In a stabilised camera ball, a small gearmotor tilts the camera by walking round a fixed aluminium wheel of 56 teeth, module 0.5, 20° pressure angle. The gear on the motor's shaft is yours; shaft and wheel axes are 21 mm apart. From the motor's mounting face, two screw heads beside the shaft, 4.5 mm from its axis, stand up to 3.5 mm, the wheel's teeth lie from 4.25 to 7.25 mm, the shaft ends at 8 mm and the ball's wall begins at 8.5 mm. The shaft is 3 mm across and 2.5 mm over its flat. At the camera axis the drive gives 0.35 N m at peak and 90°/s. There is no room to oil it in service.

Centres of 21 mm at module 0.5 need 84 teeth in all, so this gear has 28 and the reduction is 2:1. Peak torque here is then 0.175 N m, or 25 N at the 7 mm pitch radius. Over the wheel's 3 mm face that is about 48 MPa at the tooth root, low enough for brass.

Brass C360 turns and hobs cleanly. Dry, it and the aluminium wheel would scuff each other, so the teeth of both get a thin coat of grease at assembly, which must last until the ball is next opened.

The gear is 4 mm wide and sits from 3.9 to 7.9 mm. It covers the wheel's teeth on both sides, clears the screw heads by 0.4 mm and stays on the shaft. A hub would not fit, so the body is teeth from face to face.

The bore is a D, 3.04 mm across and 2.54 mm over the flat. The flat carries the torque, and retaining compound fills the 0.04 mm of play.

The model, in CadQuery:

```python
"""Tilt pinion. z runs along the shaft, away from the motor; z = 0 is the gear's near face, 3.9 mm from the motor's mounting face."""

import math
import cadquery as cq

MODULE, BACKLASH = 0.5, 0.025
TEETH = {"roll": (72, 18), "tilt": (56, 28)}


def gear_outline(teeth):
    """Involute teeth of 20 degrees, one of them on +x."""
    pitch, pressure = MODULE * teeth / 2, math.radians(20)
    base, tip, root = pitch * math.cos(pressure), pitch + MODULE, pitch - 1.25 * MODULE
    start = max(base, root)

    def flank(r, side, k):
        roll = math.acos(min(1, base / r))
        half = (math.pi * MODULE / 2 - BACKLASH) / (2 * pitch) + math.tan(pressure) - pressure - math.tan(roll) + roll
        angle = 2 * math.pi * k / teeth + side * half
        return r * math.cos(angle), r * math.sin(angle)

    outline = cq.Workplane("XY").moveTo(*flank(root, -1, 0))
    for k in range(teeth):
        if k > 0:
            outline = outline.lineTo(*flank(root, -1, k))
        if start > root:
            outline = outline.lineTo(*flank(start, -1, k))
        outline = (
            outline.threePointArc(flank(pitch, -1, k), flank(tip, -1, k))
            .lineTo(*flank(tip, 1, k))
            .threePointArc(flank(pitch, 1, k), flank(start, 1, k))
        )
        if start > root:
            outline = outline.lineTo(*flank(root, 1, k))
    return outline.close()


PINION_W, PINION_PLAY, D_SHAFT = 4, 0.04, (3, 2.5)  # the gear motors' shaft, and its size over the flat


def d_section(play=0.0):
    d, over_flat = D_SHAFT
    r = (d + play) / 2
    flat = over_flat - (d - play) / 2
    y = math.sqrt(r**2 - flat**2)
    return cq.Workplane("XY").moveTo(flat, y).threePointArc((-r, 0), (flat, -y)).close()


axis = "tilt"

gear = gear_outline(TEETH[axis][1]).extrude(PINION_W)
result = gear.cut(d_section(PINION_PLAY).extrude(PINION_W))
```
